Lower leg of a walking robot; one piece must fit left and right. 100 a year. Origin on the knee axis, leg upright.

- Knee: 20 mm shaft through a thigh 76 mm wide with a nose of 40 mm radius and, centred 100 above the knee, a round of 59 mm radius that folds toward the shin; bends 0 to 130 degrees backward. A rod pin with a 12 mm spigot and an M8 countersunk screw from outside sits 16.9 mm behind and 36.3 below, on the leg's outer side.
- Ankle, 320 below: a cross 25.8 mm wide between flanged bushes of 12 mm, 8 long. Toes rise 50 degrees, drop 25, and must stop 3 beyond; rising brings a 20 mm wide lug of the foot up in front, dropping brings one up behind. With the foot level, the rear lug reaches 10 above the ankle's axis and 28.6 behind it.
- Two ankle drives, 72 mm across and 53 long, with 59 mm pilots and six M3 screws on 66.5. One is 122 below and 9 ahead, the other 198 below and 2 ahead, facing opposite sides. Each swings a 45 mm crank outside. Their plugs leave backward. Their cable is tied to a post with an M4 stud on the leg's inner flank, 84 below and 9 behind.

Peaks: 120 N m at the knee, 7.1 kN in its rod, 80 N m at the ankle.

Forks at both ends, two large bores and a hollow between them suit milling from one block of 7075. At 100 a year a casting would need a pattern and the same machining.

The knee ears are 7 mm thick and 78 mm apart, 1 mm clear of the thigh on each side. Both have the rod pin's seat, so the piece fits either leg.

Below them the shin narrows to 58 mm: the drive's 53 mm plus a 5 mm wall that it is screwed to. The two drive pockets lie 76.3 mm apart and are 72.4 mm wide, which leaves about 3.9 mm between them; the hollow milled from the back trims this to a rib of 3 mm. This rib ties the flanks together, so the upper drive's cable opening ends above it instead of cutting through.

The front stays closed and the pockets open to the back, in steps that follow the sloping front. A 22 mm niche above the ankle takes the foot's lug in a deep squat. A 6 mm dowel hole there holds the pitch stop. The ankle slot reaches 22.5 mm above the ankle's axis, to make room for the foot's rear lug. In a slot of 20.5 mm the lug would meet the rear edge when the toes have dropped 26 degrees, 2 short of that stop; here it clears the edge by 0.6 mm at 28 degrees.

CAD program (build123d, mm):

```python
"""Shin. Forked at both ends and closed in front, from a lip before the knee down to the ankle cross; the same piece serves both legs."""

import math
from functools import cache
from types import SimpleNamespace
from build123d import *

RIGHT, LEFT = -1, 1  # the robot's own sides, as the sign of x
SIDES = {RIGHT: "right", LEFT: "left"}
SHIN = 320
SHOULDER_X = 245
RANGE = {"waist": (-70, 70), "hip pitch": (-110, 30), "hip roll": (-20, 45), "hip yaw": (-45, 45), "knee": (0, 130),
         "ankle pitch": (-50, 25), "ankle roll": (-25, 25), "shoulder pitch": (-170, 60), "shoulder roll": (-10, 120),
         "arm yaw": (-90, 90), "elbow": (-120, 0)}
STOP_MARGIN = 3  # hard stops stand this far past a range, so that no cable or linkage ends a joint's travel
LEAD = 0.5
CLEAR = {2: 2.4, 2.5: 2.9, 3: 3.4, 4: 4.5, 5: 5.5, 6: 6.6, 8: 9}  # ISO 273 medium
SINK = {2: 4.3, 2.5: 5, 3: 6, 4: 7.5, 5: 9.5, 6: 11}  # counterbores for ISO 4762
MEDIUM = SimpleNamespace(
    name="Medium", front="Medium", nut="Medium", motor="Medium", own_gears=False, d=78, ratio=20, torque=(0.97, 2.9),
    pilot=60, plate=5, mount_m=3, mount_n=6, mount_pcd=70, mount_screw=8,
    face=6, boss=42, out_m=4, out_pcd=32, out_thread=10, spigot=20, recess=6, dowel=3, out_dowels=1,
    bearing=(45, 56, 5), nut_d=51, ring_d=62, ring_end=-23, planets=3, pin_d=5, pin_hole=5.07, pin_pcd=32, shank=6,
    case_m=2.5, case_pcd=72, case_seat=-2.7, case_screw=25, case_dowel=2.5, case_dowels=3, register=66, room=66, floor=-43.8, back=-46,
    stator=(30, 58, 11), winding=2.5, floor_gap=1, rotor_d=64.5, disc=(-24, -26), rotor_bearings=(6800, 688), hub_top=-29.3, set_back=0)
SMALL = SimpleNamespace(
    name="Small", front="Small", nut="Small", motor="Small", own_gears=False, d=60, ratio=40, torque=(0.36, 1.08),
    pilot=44, plate=5, mount_m=3, mount_n=6, mount_pcd=53, mount_screw=8,
    face=5.5, boss=28, out_m=3, out_pcd=21, out_thread=9, spigot=12, recess=2.5, dowel=3, out_dowels=3,
    bearing=(30, 41, 5), nut_d=36, ring_d=46, ring_end=-22.5, planets=4, pin_d=4, pin_hole=4.07, pin_pcd=21, shank=6,
    case_m=2, case_pcd=54.6, case_seat=-5.2, case_screw=20, case_dowel=2.5, case_dowels=3, register=50, room=50, floor=-40, back=-42,
    stator=(24, 43, 9), winding=2, floor_gap=1, rotor_d=48.6, disc=(-23.4, -25.4), rotor_bearings=(6800, 688), hub_top=-28, set_back=0)
MEDIUM.driver = SMALL.driver = SimpleNamespace(name="Small", cover_d=60, cover_h=10, cover_grip=7.5, board_d=48, screw_pcd=42, lead_pcd=37, socket_y=8.4,
                                               pad=(7, 23), pad_x=-11.3, feeds={"J1": "+48V_J1", "J2": "+48V_J2"})  # a 5 A fuse at each socket
ANKLE = SimpleNamespace(
    plate=SMALL.plate, mount_m=SMALL.mount_m, mount_n=SMALL.mount_n,
    name="Ankle", front="Ankle", d=72, pilot=59, mount_pcd=66.5, out_m=4, out_pcd=22, out_thread=10, bearing=(30, 55, 10), ring_d=56, pin_pcd=22,
    case_m=3, case_dowel=3, case_pcd=64, case_seat=-4.5, case_screw=25, set_back=1, ring_end=-23.5, disc=(-24.4, -26.4), hub_top=-29, floor=-41, back=-43)
DRIVE_PLAY = 0.4
PIN_GRIP = 0.02
BARREL_BACK = 62
BARREL_OPEN_Y = 40
WAIST_PAD_W = 76
DRUM_BACK = 32
CUP_SILL = -104.5
THIGH_X = 38
NOSE_R = 40
CRANK = 40
CRANK_ANGLE = 25
PIN_M = 8
PIN_SPIGOT_D = 12
PIN_SINK = 0.2
KNEE_BEARING = (20, 42, 16)
EAR_X, EAR_T, EAR_R, SHIN_X, ANKLE_X, ANKLE_EAR_T, ANKLE_R = 46, 7, 38, 29, 22.5, 8.5, 13
SHIN_FRONT = [(-46, -8), (-57, -80), (-46, -216), (-5, -290)]
SHIN_TAPER = [(EAR_X, -45), (33.5, -96), (SHIN_X, -143), (SHIN_X, -222), (ANKLE_X, -298)]  # half width, z
SHIN_BACK = [(42, -218), (40, -128), (14, -76), (14, -52), (32, -40)]
FORK_LIP, FORK_FLOOR, ANKLE_SLOT, ANKLE_PLUG_DIP = -10, -58, 22.5, 30  # the slot clears the foot's rear lug at the pitch stop
ANKLE_PLUG_SILL = -156  # the upper ankle drive's cables leave above the rib between the drives
ANKLE_NICHE = (11, 30, -1.5)  # takes the foot's lug in a deep squat: half width, height, floor
SHIN_POCKETS = [((32, -30), (22, -83), -46), ((24, -85.5), (24, -158.5), -47.5), ((24, -161.5), (24, -222), -40),
                ((24, -190), (23, -236), -32), ((23, -215), (22, -256), -20.5),
                ((22, -235), (19, -280), -7.5)]  # half width and z at top and bottom, floor; open to the back
ANKLE_DRIVES = {"upper": (1, -9, -122), "lower": (-1, -2, -198)}  # the side it faces, y, z
ANKLE_CRANK = 45
ANKLE_CRANK_R = (17, 9)
CROSS_H = 20
BUSH_D = 12
ANKLE_STOP_D = 6
SHOULDER_BACK = 24
ARM_CUP_D = 72
ARM_ROWS = [(32, -125.5), (32, -132), (27, -175), (27, -195), (43, -235)]  # radius, z
MOUNT_X = 134
TIE_M = 4
TIES = {"waist": ((WAIST_PAD_W / 2, 57, 160), (1, 0, 0), (0, 1, -0.5)),
        "rump": ((57, BARREL_BACK, 24), (0, 1, 0), (0, 0, -1)),
        "haunch": ((54, BARREL_BACK, -24), (0, 1, 0), (1, 0, 0)),
        "crotch": ((37, BARREL_OPEN_Y, -46), (0, 1, 0), (0.35, 0, -1)),
        "hip": ((-52, DRUM_BACK, 42), (0, 1, 0), (0.25, 0, 1)),
        "hip, turned over": ((-52, DRUM_BACK, -42), (0, 1, 0), (0, 0, 1)),
        "cup rear": ((-58, 11, CUP_SILL), (0, 0, 1), (1, 0, 0)),
        "cup front": ((-58, -11, CUP_SILL), (0, 0, 1), (-1, 0, 0)),
        "thigh": ((-THIGH_X, 49, -185), (-1, 0, 0), (0, 1, -0.3)),
        "knee": ((-THIGH_X, -28, -284), (-1, 0, 0), (0, -0.3, -1)),
        "shin": ((-SHIN_X, 9, -84), (-1, 0, 0), (0, 0.2, -1)),
        "shin, other leg": ((SHIN_X, 9, -84), (1, 0, 0), (0, 0.2, -1)),
        "armpit": ((MOUNT_X - SHOULDER_X, 24, -40), (-1, 0, 0), (0, 0, -1)),
        "upper arm": ((0, ARM_ROWS[2][0], -183), (0, 1, 0), (0, 0, -1)),
        "shoulder": ((-45, SHOULDER_BACK - 5, -25), (0, 1, 0), (4, 0, -7)),  # a pillar has the way across its two cables
        "shoulder, turned over": ((-45, SHOULDER_BACK - 5, 25), (0, 1, 0), (4, 0, 7)),
        "arm cup": ((0, ARM_CUP_D / 2 - 0.5, -86.5), (0, 1, 0), (1, 0, 0))}
X, Y, Z = Vector(1, 0, 0), Vector(0, 1, 0), Vector(0, 0, 1)
CUT = Mode.SUBTRACT
CENTRE = [(0, 0)]


def cos(degrees):
    return math.cos(math.radians(degrees))


def sin(degrees):
    return math.sin(math.radians(degrees))


def bolt_circle(pcd, count, first=0):
    return [(pcd / 2 * cos(first + k * 360 / count), pcd / 2 * sin(first + k * 360 / count)) for k in range(count)]


def both_sides(half):
    """A symmetric outline from its right half."""
    return [*half, *[(-u, v) for u, v in reversed(half)]]


def facing(origin, z_dir, x_dir=None):
    return Location(Plane(origin, x_dir=x_dir, z_dir=z_dir))


def across(axis, at):
    """The sketch plane square to an axis: (y, z) across x, (x, z) across y, (x, y) across z."""
    return {"x": Plane.YZ.offset(at), "y": Plane.XZ.offset(-at), "z": Plane.XY.offset(at)}[axis]


def outline(corners, radius=0):
    """A closed sketch through corners, rounded if a radius is given."""
    with BuildSketch() as sketch:
        turn = sum(a[0] * b[1] - a[1] * b[0] for a, b in zip(corners, [*corners[1:], corners[0]]))
        Polygon(*(corners if turn > 0 else corners[::-1]), align=None)
        if radius:
            fillet(sketch.vertices(), radius)
    return sketch.sketch


def panel(u0, u1, v0, v1, radius=0):
    return outline([(u0, v0), (u1, v0), (u1, v1), (u0, v1)], radius)


def lobe(a, radius_a, b, radius_b):
    """Two circles and the tangents between them."""
    way = math.degrees(math.atan2(b[1] - a[1], b[0] - a[0]))
    spread = math.degrees(math.acos((radius_a - radius_b) / math.dist(a, b)))
    on = lambda centre, radius, angle: (centre[0] + radius * cos(way + angle), centre[1] + radius * sin(way + angle))
    with BuildSketch() as sketch:
        with BuildLine():
            ThreePointArc(on(a, radius_a, spread), on(a, radius_a, 180), on(a, radius_a, -spread))
            Line(on(a, radius_a, -spread), on(b, radius_b, -spread))
            ThreePointArc(on(b, radius_b, -spread), on(b, radius_b, 0), on(b, radius_b, spread))
            Line(on(b, radius_b, spread), on(a, radius_a, spread))
        make_face()
    return sketch.sketch


def prism(sketch, axis, start, end, mode=Mode.ADD):
    """Extrudes a sketch along an axis, between two coordinates."""
    extrude(across(axis, min(start, end)) * sketch, abs(end - start), dir={"x": X, "y": Y, "z": Z}[axis], mode=mode)


def posts(spots, d, axis, start, end, mode=Mode.ADD, at=Location()):
    with Locations(*[at * Location(across(axis, (start + end) / 2)) * Pos(*spot) for spot in spots]):
        Cylinder(d / 2, abs(end - start), mode=mode)


def holes(spots, d, axis, start, end, at=Location()):
    posts(spots, d, axis, start, end, CUT, at)


def sunk_holes(spots, m, axis, mouth, seat, end, at=Location()):
    """Clearance holes for cap screws, counterbored from mouth to seat."""
    holes(spots, SINK[m], axis, mouth, seat, at)
    holes(spots, CLEAR[m], axis, seat, end, at)


def chamfered(corners):
    """The points of an outline in which a third figure chamfers its corner."""
    points = []
    for before, corner, after in zip([corners[-1], *corners], corners, [*corners[1:], corners[0]]):
        here = Vector(corner[:2])
        points += [here + (Vector(o[:2]) - here).normalized() * corner[2] for o in (before, after)] if corner[2:] else [here]
    return [(p.X, p.Y) for p in points]


def turned(corners, mode=Mode.ADD, at=Location()):
    """Revolves a half section of (radius, z) corners about z."""
    revolve(at * (Plane.XZ * outline(chamfered(corners))), Axis.Z.located(at), mode=mode)


def lead_in(d, mouth, size=LEAD):
    """Chamfers or countersinks the mouth of a bore; mouth's z points out of it."""
    turned([(0, 0), (0, -size), (d / 2, -size), (d / 2 + size, 0)], CUT, mouth)


def mount_spots(drive):
    return bolt_circle(drive.mount_pcd, drive.mount_n, 180 / drive.mount_n)


def drive_seat(drive, at, depth=0, pilot_depth=None):
    """The pocket, pilot bore and screw holes that take a drive's case."""
    if depth:
        holes(CENTRE, drive.d + DRIVE_PLAY, "z", -depth, 0, at)
    holes(CENTRE, drive.pilot, "z", 0, pilot_depth or drive.plate, at)
    sunk_holes(mount_spots(drive), drive.mount_m, "z", drive.plate, drive.plate - drive.mount_m, 0, at)


def tie_seat(name):
    return facing(*TIES[name])


def tie_holes(*names, depth=8, m=TIE_M):
    for name in names:
        holes(CENTRE, m, "z", 0, -depth, tie_seat(name))


def swing(axis):
    """The middle of a joint's travel from hard stop to hard stop, and half of that travel."""
    low, high = RANGE[axis]
    return (low + high) / 2, (high - low) / 2 + STOP_MARGIN


ANKLE_SEATS = {name: facing((way * (SHIN_X - ANKLE.plate), y, z), way * X, Y * cos(ANKLE_PLUG_DIP) - Z * sin(ANKLE_PLUG_DIP))
               for name, (way, y, z) in ANKLE_DRIVES.items()}
LEVER = (CRANK * sin(CRANK_ANGLE), -CRANK * cos(CRANK_ANGLE))
FORK_X, ANKLE_FORK_X = EAR_X - EAR_T, ANKLE_X - ANKLE_EAR_T


def pin_seat(mouth, t):
    """A knee pin's spigot sits in the reamed end of this hole, and the head of its ISO 10642 screw in the countersunk one."""
    holes(CENTRE, PIN_SPIGOT_D, "z", 0, -t, mouth)
    lead_in(PIN_SPIGOT_D, mouth, (2.24 * PIN_M - PIN_SPIGOT_D) / 2 + PIN_SINK)


def ankle_stop(axis, toward):
    """Where the dowel lies on which a flat face of the ankle cross lands at both ends of its swing; toward is +1 above the cross."""
    middle, half = swing(axis)
    reach = (CROSS_H + ANKLE_STOP_D) / 2 / cos(half)
    return round(-toward * reach * sin(middle), 1), round(toward * reach * cos(middle), 1)


PITCH_STOP = ankle_stop("ankle pitch", 1)


@cache
def shin_blank():
    """Three facets in front, between flanks that taper from the knee to the ankle."""
    bottom = -SHIN - ANKLE_R
    with BuildSketch() as side_view:
        with BuildLine():
            brow, nape = (-EAR_R * cos(26), EAR_R * sin(26)), (EAR_R * cos(9), -EAR_R * sin(9))
            instep, heel = (-ANKLE_R * cos(16), -SHIN + ANKLE_R * sin(16)), (ANKLE_R * cos(7), -SHIN - ANKLE_R * sin(7))
            ThreePointArc(nape, (0, EAR_R), brow)
            Polyline(brow, *SHIN_FRONT[:-1])
            FilletPolyline(*SHIN_FRONT[-2:], instep, radius=20)
            ThreePointArc(instep, (0, bottom), heel)
            FilletPolyline(heel, *SHIN_BACK, nape, radius=12)
        make_face()
    with BuildSketch() as front_view:
        add(outline(both_sides([(EAR_X, EAR_R + 1), *SHIN_TAPER, (ANKLE_X, bottom - 1)])))
        for (_, z), radius in zip(SHIN_TAPER, (60, 300, 400, 100, 100)):
            fillet([v for v in front_view.vertices() if abs(v.Y - z) < 0.01], radius)
    with BuildPart() as blank:
        prism(side_view.sketch, "x", -EAR_X, EAR_X)
        prism(front_view.sketch, "y", -70, 70, Mode.INTERSECT)
    return blank.part


def plug_way(y, z):
    """The way out for the plugs of the ankle drive at (y, z); the upper one levels off at its sill."""
    with BuildSketch() as sketch:
        add(Pos(y, z) * Rot(0, 0, -ANKLE_PLUG_DIP) * panel(0, 70, -17, 17))
        if z > ANKLE_PLUG_SILL:
            add(panel(-70, 70, -SHIN, ANKLE_PLUG_SILL), mode=CUT)
            fillet(sketch.vertices().group_by(Axis.Y)[0].sort_by(Axis.X)[0], 12)
    return sketch.sketch


ankle, bottom, crank = [(0, -SHIN)], -SHIN - ANKLE_R, ANKLE_CRANK + ANKLE_CRANK_R[1] + 1
half, high, floor_y = ANKLE_NICHE
with BuildPart() as shin:
    add(shin_blank())
    prism(panel(-FORK_X, FORK_X, FORK_LIP, 2 * EAR_R, 9.5), "y", -70, 70, CUT)
    prism(panel(-FORK_X, FORK_X, FORK_FLOOR, EAR_R, 7.5), "y", -NOSE_R - 1.5, 70, CUT)
    prism(panel(-ANKLE_FORK_X, ANKLE_FORK_X, bottom - 10, -SHIN + ANKLE_SLOT, 4.5), "y", -70, 70, CUT)
    prism(panel(-half, half, -SHIN, -SHIN + high, half - 1), "y", -70, floor_y, CUT)
    for *corners, floor in SHIN_POCKETS:
        prism(outline(both_sides(corners), 9.5), "y", floor, 70, CUT)
    for name, (way, y, z) in ANKLE_DRIVES.items():
        drive_seat(ANKLE, ANKLE_SEATS[name], 2 * EAR_X)
        prism(plug_way(y, z), "x", -way * (SHIN_X - 13), -way * EAR_X, CUT)
    prism(lobe(ANKLE_DRIVES["upper"][1:], crank, ANKLE_DRIVES["lower"][1:], crank), "x", SHIN_X, EAR_X, CUT)  # room for the crank's swing
    tie_holes("shin", "shin, other leg")
    holes(CENTRE, 20, "z", 0, EAR_X, tie_seat("shin"))  # a flat for the cable's post
    holes(CENTRE, KNEE_BEARING[0], "x", -EAR_X, EAR_X)
    holes(ankle, BUSH_D, "x", -ANKLE_X, ANKLE_X)
    holes([PITCH_STOP], ANKLE_STOP_D - PIN_GRIP, "x", -EAR_X, EAR_X, Pos(0, 0, -SHIN))
    for side in SIDES:
        pin_seat(facing((side * EAR_X, *LEVER), side * X), EAR_T)
        lead_in(KNEE_BEARING[0], facing((side * EAR_X, 0, 0), side * X))

result = shin.part
```
